An emergency stop switch on a delivery robot needs the yellow ground that ISO 13850 asks for, and a firm seat in the end of a plastic barrel. From the outer face of the barrel's end wall, which is 2.5 mm thick and splits through the middle of its 40 mm hole, the switch seats 9 mm inward; the hole has a flat 18.6 mm from its centre, and the barrel behind it is 47 mm inside. The switch fits a 16.2 mm hole in a panel about 2 mm thick, has a lug 1.8 mm wide that reaches 9 mm from its centre, and a 30 mm mushroom head whose underside stands 13 mm above the seat and whose top stands 27 mm above it. It must not turn or pull out, takes blows of 200 N from a palm, and is wanted 300 times a year.

I turn it from yellow acetal bar. The colour goes right through, so scratches stay yellow, and 300 a year do not call for a mould.

The wall splits through the hole, so the collar needs no fastener. A groove 2.8 mm wide and 39.8 mm across takes the wall as the two halves close. The flange outside is 46 mm and the one inside 44 mm; neither passes the 40 mm hole, and the inner one fits the barrel. A flat milled in the groove, 18.5 mm from the centre, stops the collar from turning.

The middle is a cup of 34 mm bore with a 2 mm floor for the switch, and a 2 mm wide notch there holds the switch's lug. The yellow rim stands 6 mm proud of the wall, with the top of the red head 12 mm above it.

A 200 N blow at the hole's edge, 8.9 mm inside the bore, puts about 25 MPa on the floor.

CAD program (build123d, mm):

```python
"""Stop collar. The stop button's yellow ground; the barrel's end wall lies in its groove. z = 0 is the button's seat."""

from build123d import *

WALL = 2.5
BARREL_END = 96
STOP_PANEL_X, STOP_COLLAR_D, STOP_COLLAR_OUT, STOP_HOLE = 87, 46, 6, 40
STOP_FLAT, STOP_KEY = 18.5, (2, 9.8)  # a flat keys the collar in the barrel's end wall, and a notch (width, reach) the switch in the collar


def outline(points, rounds=()):
    """A polygon; rounds: (corner, radius)."""
    with BuildSketch() as shape:
        with BuildLine():
            Polyline(*points, close=True)
        make_face()
        for k, radius in rounds:
            fillet(shape.vertices().sort_by_distance(Vector(*points[k]))[0], radius)
    return shape.sketch


def turned(points, rounds=()):
    """A solid of revolution about z, from its half section in (radius, height)."""
    with BuildPart() as solid:
        with BuildSketch(Plane.XZ):
            add(outline(points, rounds))
        revolve(axis=Axis.Z)
    return solid.part


COLLAR_GROOVE = (BARREL_END - STOP_PANEL_X - WALL - 0.25, BARREL_END - STOP_PANEL_X + 0.05)  # takes the wall with its draft


def collar_section():
    out, r, neck = BARREL_END - STOP_PANEL_X + STOP_COLLAR_OUT, STOP_COLLAR_D / 2, STOP_HOLE / 2 - 0.1
    inner, outer = COLLAR_GROOVE
    return [(8.1, -2), (r - 1.5, -2), (r - 1, -1.5), (r - 1, inner), (neck, inner), (neck, outer), (r, outer), (r, out - 2), (r - 2, out), (17, out), (17, 0), (8.1, 0)]


wide, reach = STOP_KEY
with BuildPart() as collar:
    add(turned(collar_section()))
    with Locations((STOP_FLAT, 0, sum(COLLAR_GROOVE) / 2)):
        Box(5, STOP_COLLAR_D, COLLAR_GROOVE[1] - COLLAR_GROOVE[0], align=(Align.MIN, Align.CENTER, Align.CENTER), mode=Mode.SUBTRACT)
    with BuildSketch():
        with Locations((reach / 2, 0)):
            SlotOverall(reach, wide)
    extrude(amount=-2, mode=Mode.SUBTRACT)

result = collar.part
```
